This gear turns a robot's hollow forearm and also passes the lock nut's force to the forearm's bearing. Datum: the back of the bearing's inner ring; distances run rearward, in mm.

- Forearm journal 69.98 in diameter as far as 27, with a key 12 wide that stands 3 proud, from 0.5 to 25.5.
- Lock nut: 85 outside, 12 wide. Its clamping face stands at 28.
- Driving pinion: module 1.25, 15 teeth, 20°, shift +0.25, hardened, from 17.5 to 41. Centre distance 80.625.
- The pinion's bearing boss, 50 in diameter round the pinion's axis, ends at 17.
- Another gear, 88.5 across, begins at 42.
- Torque 140 N m, peaks of 330, both ways, at up to 60 rpm in oil.
- Needed: 1,200 a year.

The centre distance gives 114 teeth; a shift of −0.25 balances the pinion's. At peak torque the teeth carry 330 / 0.0713 = 4.6 kN, so the gear is 16MnCr5, hobbed and case hardened, with the bore ground afterwards to run true.

The toothed rim is 20 mm wide, from 19 to 39 mm. It clears the bearing boss by 2 mm and the next gear by 3. In front of it only an 88 mm hub passes the boss, on to the bearing.

The nut would take 12 mm of length behind the gear. Instead it sinks into a recess, 92 mm wide and 11 mm deep, within the rim. It presses on the recess's floor, and the hub carries the force straight to the bearing.

The keyway is broached through and sets the gear's angle. The torque is left to retaining compound in the 70 mm bore: over 27 mm of seat, 330 N m needs a shear stress of only about 1.6 MPa.

The model, in CadQuery:

```python
"""Gear 4. z = 0 is its rear face, 39 behind the back of the bearing's inner ring, and z runs forward to that ring.

The places along the forearm (names in _X, and the key's middle) also run forward, on a scale that has the back of that ring at 120."""

import math
import cadquery as cq

LEAD = 0.5
BACKLASH = 0.05  # off each tooth, in modules: room for the quench, since the flanks are not ground after it. Bores and journals are ground true to the teeth


class Gear:
    def __init__(self, module, teeth, shift=0, backlash=BACKLASH):
        self.module = module
        self.teeth = teeth
        self.shift = shift
        self.backlash = backlash

    @property
    def radius(self):
        return self.module * self.teeth / 2

    @property
    def tip(self):
        return self.module * (self.teeth + 2 + 2 * self.shift)


def polar(r, angle):
    return r * math.cos(math.radians(angle)), r * math.sin(math.radians(angle))


GEAR_4 = Gear(1.25, 114, -0.25)
REAR_BEARING_X = 145
FOREARM_BEARING = (75, 115, 25, 19)
GEAR_4_X = 81
NUT_X = 92
GEAR_4_LENGTH = REAR_BEARING_X - FOREARM_BEARING[2] - GEAR_4_X
# Steps (diameter, z of the step's end) from z = 0, outside and inside
GEAR_4_BLANK = ([(GEAR_4.tip, 20), (88, GEAR_4_LENGTH)], [(92, NUT_X - GEAR_4_X), (70, GEAR_4_LENGTH)])
# DIN 6885 A: width, height, length, depth in the shaft; the shaft, and the key's middle along it
GEAR_4_KEY = (12, 8, 25, 5, 70, 107)


def turn(piece):
    """The turned blank, with a lead-in at each edge that stands out."""
    outer, inner = piece
    (rim, rim_end), (hub, length) = outer
    (recess, recess_end), (bore, _) = inner
    profile = [
        (rim / 2 - LEAD, 0),
        (rim / 2, LEAD),
        (rim / 2, rim_end - LEAD),
        (rim / 2 - LEAD, rim_end),
        (hub / 2, rim_end),
        (hub / 2, length - LEAD),
        (hub / 2 - LEAD, length),
        (bore / 2 + LEAD, length),
        (bore / 2, length - LEAD),
        (bore / 2, recess_end + LEAD),
        (bore / 2 + LEAD, recess_end),
        (recess / 2, recess_end),
        (recess / 2, LEAD),
        (recess / 2 + LEAD, 0),
    ]
    return cq.Workplane("XZ").polyline(profile).close().revolve(360, (0, 0, 0), (0, 1, 0))


def tooth(gear):
    """Radius and half angle along the flank of an involute tooth, from root to tip."""
    pressure = math.radians(20)
    base, root = gear.radius * math.cos(pressure), gear.tip / 2 - 2.25 * gear.module
    involute = lambda r: math.tan(a := math.acos(base / r)) - a
    half = (math.pi / 2 + 2 * gear.shift * math.tan(pressure) - gear.backlash) / gear.teeth + involute(gear.radius)
    return [(r, math.degrees(half - involute(r))) for r in (root, (root + gear.tip / 2) / 2, gear.tip / 2 + 0.01)]


def gaps(gear, height):
    """All that the hob takes away around the teeth."""
    flank = tooth(gear)
    sketch = cq.Workplane("XY").circle(gear.tip / 2 + 2)
    for k in range(gear.teeth):
        angle = 360 * k / gear.teeth
        left, right = ([polar(r, angle + side * a) for r, a in flank] for side in (-1, 1))
        sketch = sketch.lineTo(*left[0]) if k else sketch.moveTo(*left[0])
        sketch = (
            sketch.threePointArc(left[1], left[2])
            .threePointArc(polar(flank[2][0], angle), right[2])
            .threePointArc(right[1], right[0])
        )
    return sketch.close().extrude(height)


def keyway(key, length):
    width, height, _, sunk, shaft, _ = key
    keyway_top = shaft / 2 - sunk + height + 0.3
    return cq.Workplane("XY").box(keyway_top, width, length, centered=(False, True, False))


result = (
    turn(GEAR_4_BLANK)
    .cut(gaps(GEAR_4, GEAR_4_BLANK[0][0][1]))
    .cut(keyway(GEAR_4_KEY, GEAR_4_LENGTH))
)
```
